We read the motor's angle from a disc magnet, 6 mm across and 2 mm thick and magnetised across its diameter, that turns with the shaft. Design the part that carries it.

Take the shaft's rear end face as datum. The shaft end is 7.97 mm in diameter and plain for 8 mm forward of that face. The magnet's outer face should lie 2.8 mm behind it, which leaves 2.2 mm to the encoder board for the sensor chip and its air gap. A fixed shield surrounds the shaft with a 17 mm hole, and its rear face is 5.0 mm forward of the datum. A screwdriver or key can reach in from the side behind that face.

Speed is 3,000 rpm. The part must not slip, as the zero angle is stored once at assembly, and it must not distort the magnet's field. It should come off for bearing changes. 20,000 a year.

A steel carrier would draw off the magnet's field, so this one is free-cutting brass, turned from bar.

It is 14 mm across, which leaves 1.5 mm all round in the shield's hole, and 9.8 mm long. An 8 mm bore, 7 deep, slides onto the shaft end. A 0.8 mm floor stops it there, and a 6.05 mm pocket behind the floor takes the magnet flush, with a glue gap. Floor and magnet add up to the 2.8 mm asked for, so the air gap needs no setting.

Two M3 set screws at 90° lock it and can be loosened again. They sit 4.9 mm from the front end, which is 2.9 mm behind the shield, where a key reaches them. The wall is 3 mm thick, so screws 3 mm long end just under the surface at their middle. As the hub is round, the rims of their flat ends stand up to 0.14 mm proud, which does no harm, as they turn behind the shield and not in its hole. They push the hub aside by half the 0.03 mm play, a 0.015 mm offset for the sensor to bear.

The model, in CadQuery:

```python
"""Encoder hub. Its origin lies on the face that slides onto the shaft first."""

import cadquery as cq

EDGE_BREAK = 0.3
M3 = 3
GLUE_GAP = 0.05
STUB_D = 8
HUB_D = 14
HUB_BORE_L = 7
HUB_FLOOR = 0.8
HUB_SCREW = 4.9
DISC_D, DISC_T = 6, 2
HUB_L = HUB_BORE_L + HUB_FLOOR + DISC_T

hub = (
    cq.Workplane("XY")
    .circle(HUB_D / 2)
    .extrude(-HUB_L)
    .faces(">Z")
    .workplane()
    .hole(STUB_D, HUB_BORE_L)
    .faces("<Z")
    .workplane()
    .hole(DISC_D + GLUE_GAP, DISC_T)
    .faces("<Z or >Z")
    .edges()
    .chamfer(EDGE_BREAK)
)
for way in ("YZ", "ZX"):
    screw = cq.Workplane(way, origin=(0, 0, -HUB_SCREW)).circle(M3 / 2).extrude(HUB_D)
    hub = hub.cut(screw)

result = hub
```
